Four leads leave the rear end of a small motor sideways, and hot compound is moulded round them. We need a piece that holds them in line and closes the mould where they come out.

Measure from the motor axis and the rear face, z = 0, with y along the leads. The leads are Ø1.1, at x = ±2.2 and ±4.2 mm, z = 1.4. The steel stack, Ø35.6, begins at z = 3.0. The compound forms a Ø35.0 rear end below it. A circuit board lies inside, out to Ø32.6, with its underside at z = 2.0. Nothing may reach more than 21 mm from the axis.

The compound arrives at 150 °C and about 5 MPa. Afterwards the piece stays in the motor. Quantity: 200,000 a year.

PBT-GF30 keeps its shape at 150 °C and is injection moulded. The mould opens along the leads, so four core pins form the holes.

Each hole is Ø1.2, which leaves 0.05 mm round the lead: enough to thread it, and about as narrow as a mould vent, so little compound gets through. There is 0.8 mm of wall between the holes of a pair and below them, and 1.0 mm above.

The block fills the full 3.0 mm from rear face to stack. Its inner side follows the board's Ø32.6 edge. Its outer side lies at radius 18.6, so it stands 1.1 mm proud of the compound and gives the mould a surface to shut on. At 16 mm wide it leaves 3.2 mm beside the outermost holes for the same purpose.

PBT can't be relied on to bond to the compound. With sides parallel to the leads, the compound would grip only 1.4 mm of each and nothing would key the block, so it could slide out along the leads. Each side therefore splays outward by 15° from the compound's surface inward, which widens the block from 16.0 mm there to 16.9 mm at its inner edge; it still leaves a mould that opens along the leads. Toward the open rear face the splay holds nothing; there the four leads, set in the compound just inside the block, keep it in place.

CAD program (build123d, mm):

```python
"""Lead guide. Shuts the mould round the four leads."""

from build123d import *

SHEET = 0.5
REAR_H = 3.0
REAR_D = 35.0
REAR_RINGS = 5
POLE_Z0 = REAR_H + REAR_RINGS * SHEET
YOKE_D = 32.6
PLAY = 0.05
LINER_T = 0.8
COIL_BUILD = 1.9
WALL_H = LINER_T + COIL_BUILD
COIL_Z0 = POLE_Z0 - WALL_H
BOARD_T = 0.6
BOARD_GAP = 0.2  # keeps the coils off its tracks
BOARD_Z1 = COIL_Z0 - BOARD_GAP
BOARD_Z = BOARD_Z1 - BOARD_T
LEAD_D = 1.1
LEAD_X = {"red": -4.2, "blue": -2.2, "black": 2.2, "orange": 4.2}
LEAD_Z = BOARD_Z - LEAD_D / 2 - PLAY
LEAD_HOLE = LEAD_D + 2 * PLAY
GUIDE_W, GUIDE_R = 16.0, 18.6
GUIDE_SPLAY = 0.268  # slope of 15 degrees a side, inside the compound; it keys the guide there


def guide_outline():
    side = GUIDE_W / 2
    surface_y = ((REAR_D / 2) ** 2 - side ** 2) ** 0.5  # where the sides enter the compound
    foot = side + surface_y * GUIDE_SPLAY
    with BuildSketch() as outline:
        Polygon((-foot, 0), (foot, 0), (side, surface_y), (side, GUIDE_R + 1), (-side, GUIDE_R + 1), (-side, surface_y), align=None)
        Circle(GUIDE_R, mode=Mode.INTERSECT)
        Circle(YOKE_D / 2, mode=Mode.SUBTRACT)
    return outline.sketch


with BuildPart() as guide:
    extrude(guide_outline(), REAR_H)
    with BuildSketch(Plane.XZ):
        with Locations(*[(x, LEAD_Z) for x in LEAD_X.values()]):
            Circle(LEAD_HOLE / 2)
    extrude(amount=-GUIDE_R, mode=Mode.SUBTRACT)

result = guide.part
```
